Inside a small servo, the circuit board lies loose on four lugs below a position sensor. Something between them must keep the board down and the parts electrically apart.

- Above: the sensor's flat round underside, 11 mm across.
- Below: the top of the board's controller chip, 1.1 mm from the sensor when the case is closed.
- It must press the board on its lugs and take up moulding scatter, without straining solder joints.
- It goes on the sensor from below before the board is laid in, and must stay there upside down.
- Indoor use, damp in summer.
- 100,000 a year, at the lowest possible cost.

A soft spring that insulates is all that is needed, so I use self-adhesive foam. It sticks to the sensor and stays up while the board goes in.

The foam is 1.5 mm thick. In the 1.1 mm gap it is squeezed by 0.4 mm, or 27%: enough to keep pressing when the gap varies by a tenth or two, yet soft on the solder joints.

The pad is 9 x 6 mm with 1 mm corner radii. Its corners reach 5.03 mm from the centre, so the whole pad sticks within the sensor's 5.5 mm radius and no edge hangs free. A steel-rule die cuts this plain outline from sheet, and the round corners are less apt to peel.

The model, in FreeCAD:

```python
"""Insulating pad."""

import FreeCAD as App
import Part
from FreeCAD import Vector

PAD_L, PAD_W, PAD_T, PAD_R = 9, 6, 1.5, 1  # the controller squeezes it by 27%, which holds the board on its lugs

pad = Part.makeBox(PAD_L, PAD_W, PAD_T, Vector(-PAD_L / 2, -PAD_W / 2, 0))
corners = [e for e in pad.Edges if e.BoundBox.ZLength > PAD_T / 2]
pad = pad.makeFillet(PAD_R, corners)

result = pad
Part.show(result)
```
